Everything in the robot's lifting head hangs on one upright member. Design that member; we build 40 heads a year.

From the middle of the head's foot: M6 screws pass through it and a 2 mm back panel into the lift's carriage, at x = ±97, heights 45, 165, 235 and 355 mm. Side walls stand against its edges, their inner faces at x = ±109. End plates close the head at heights 4 and 939.

It carries on its front:

- an air tank, M4 at (-25, 297) and (25, 83)
- a valve block, M4 at (-15, 577) and (15, 363)
- a power converter, M4 at (57, 818.5) and (-57, 781.5)
- a circuit board, M3 at (±55, 645) and (±55, 715)

The whole head weighs 37 kg, with 10 kg of the grower's instruments that will later be fixed elsewhere in it. Its centre is some 120 mm ahead of the carriage. There's no access from behind once it is mounted.

The load is modest: 37 kg at 120 mm is 44 N m, or about 140 N between the top and bottom screws, 310 mm apart. What sets the thickness is thread, since no nut can be reached from behind. In 4 mm plate an M4 thread has nearly six turns and an M3 eight.

So it is a flat 5052 plate, 218 × 935 × 4 mm, laser-cut and tapped. It fills the space between side walls and end plates. The walls are welded along its edges and stiffen it where it rises above the carriage, so it needs no folds of its own.

Eight 6.6 mm holes take the carriage screws. All equipment goes on from the front, into six M4 and four M3 threads. The plate is powder coated with the welded frame.

The model, in build123d:

```python
"""Head spine."""

from build123d import *

FRONT = (0, -1, 0)
CLEAR = {3: 3.4, 4: 4.5, 5: 5.5, 6: 6.6, 8: 9, 10: 11, 12: 13.5}
SKIN, SHEET = 2, 4  # covers; brackets and trays, tapped M4. Both bend at a radius of one thickness


def grid(xs, ys):
    return [(x, y) for x in xs for y in ys]


def pair(size):
    return (size, -size)


TRAY_Y = -482
STAGE_Z = 360
CARRIAGE_Y = 195
CARRIAGE_HOLES = grid(pair(97), (-155, -35, 35, 155))
GEAR_SLOT_H = 250
EAR = 7
TRAY_UNITS = {
    "Compressor": ((250, 120, 140), [(105, TRAY_Y, 90)]),
    "Air receiver": ((250, 124, 140), [(-103, -510, 90)]),
    "Regulator": ((56, 48, 125), [(-103, -340, 0)]),
    "Aftercooler": ((200, 76, 50), [(2, -520, 90)]),
}
FUSE_ROW, DRIVE_ROW, CONTROL_ROW = 38, 146, 340
GEAR_UNITS = {
    "Main fuse": ((60, 32, 30), [(-205, FUSE_ROW, 0)]),
    "Fuse block": ((76, 36, 40), [(-100, FUSE_ROW, 0)]),
    "Main contactor": ((56, 50, 62), [(0, FUSE_ROW, 0)]),
    "Drive fuse block": ((96, 50, 40), [(108, FUSE_ROW, 0)]),
    "Charge fuse": ((44, 28, 26), [(215, FUSE_ROW, 0)]),
    "Servo drive": ((130, 86, 38), [(138 - 92 * k, DRIVE_ROW, 90) for k in range(4)]),
    "Safety relay": ((132, 66, 90), [(-219, DRIVE_ROW, 90)]),
    "Reserve battery": ((86, 56, 48), [(219, DRIVE_ROW, 90)]),
    "Control fuse block": ((76, 36, 40), [(165, GEAR_SLOT_H, 0)]),
    "Computer": ((190, 130, 56), [(-142, CONTROL_ROW, 0)]),
    "Converter 24 V": ((90, 74, 36), [(150, CONTROL_ROW, 90)]),
    "Converter 12 V": ((70, 56, 26), [(222, CONTROL_ROW, 90)]),
}
HEAD_UNITS = {
    "Head receiver": ((200, 100, 106), [(0, 190, 90)]),
    "Valve manifold": ((200, 60, 58), [(0, 470, 90)]),
    "Converter 6 V": ((100, 74, 36), [(0, 800, 0)]),
}
UNITS, HEAVY_UNITS = {**TRAY_UNITS, **GEAR_UNITS, **HEAD_UNITS}, ("Compressor", "Computer")
BOARD_HOLES = grid(pair(55), pair(35))
HEAD_BOARD_Z = 680
HEAD_H = 943
HEAD_Z = 355
SPINE_W = 226
FROM_TOP = (Align.CENTER, Align.CENTER, Align.MAX)


def on(point, way):
    """The place at a point whose z axis points that way."""
    return Plane(origin=point, z_dir=way).location


def bore(points, out, d, depth):
    """Holes from points on a face that looks toward out."""
    with Locations(*[on(p, out) for p in points]):
        Cylinder(d / 2, depth, align=FROM_TOP, mode=Mode.SUBTRACT)


def block(xs, ys, zs, mode=Mode.ADD):
    """A box between two values on each axis."""
    with Locations(tuple(sum(v) / 2 for v in (xs, ys, zs))):
        Box(*(abs(v[1] - v[0]) for v in (xs, ys, zs)), mode=mode)


def ears(name):
    """The screw holes of a boxed unit, in its own frame: two, or four on a heavy one."""
    length, width, _ = UNITS[name][0]
    corners = grid(pair(length / 2 + EAR), pair(width / 4))
    return corners if name in HEAVY_UNITS else corners[::3]


def unit_places(name):
    return [Location((x, y, 0), (0, 0, turn)) for x, y, turn in UNITS[name][1]]


def ear_points(names):
    """Those holes for all copies of the units, on the plate that carries them."""
    return [tuple((place * Pos(*e)).position)[:2] for name in names for place in unit_places(name) for e in ears(name)]


def head_screws():
    """The x and z at which the head is screwed to the upper carriage."""
    return [(x, STAGE_Z + CARRIAGE_Y + y - HEAD_Z) for x, y in CARRIAGE_HOLES]


front = -SKIN - SHEET
with BuildPart() as spine:
    block(pair(SPINE_W / 2 - SHEET), (front, -SKIN), (SHEET, HEAD_H - SHEET))
    bore([(x, front, z) for x, z in head_screws()], FRONT, CLEAR[6], SHEET)
    bore([(x, front, z) for x, z in ear_points(HEAD_UNITS)], FRONT, 4, SHEET)
    bore([(x, front, HEAD_BOARD_Z + z) for x, z in BOARD_HOLES], FRONT, 3, SHEET)

result = spine.part
```
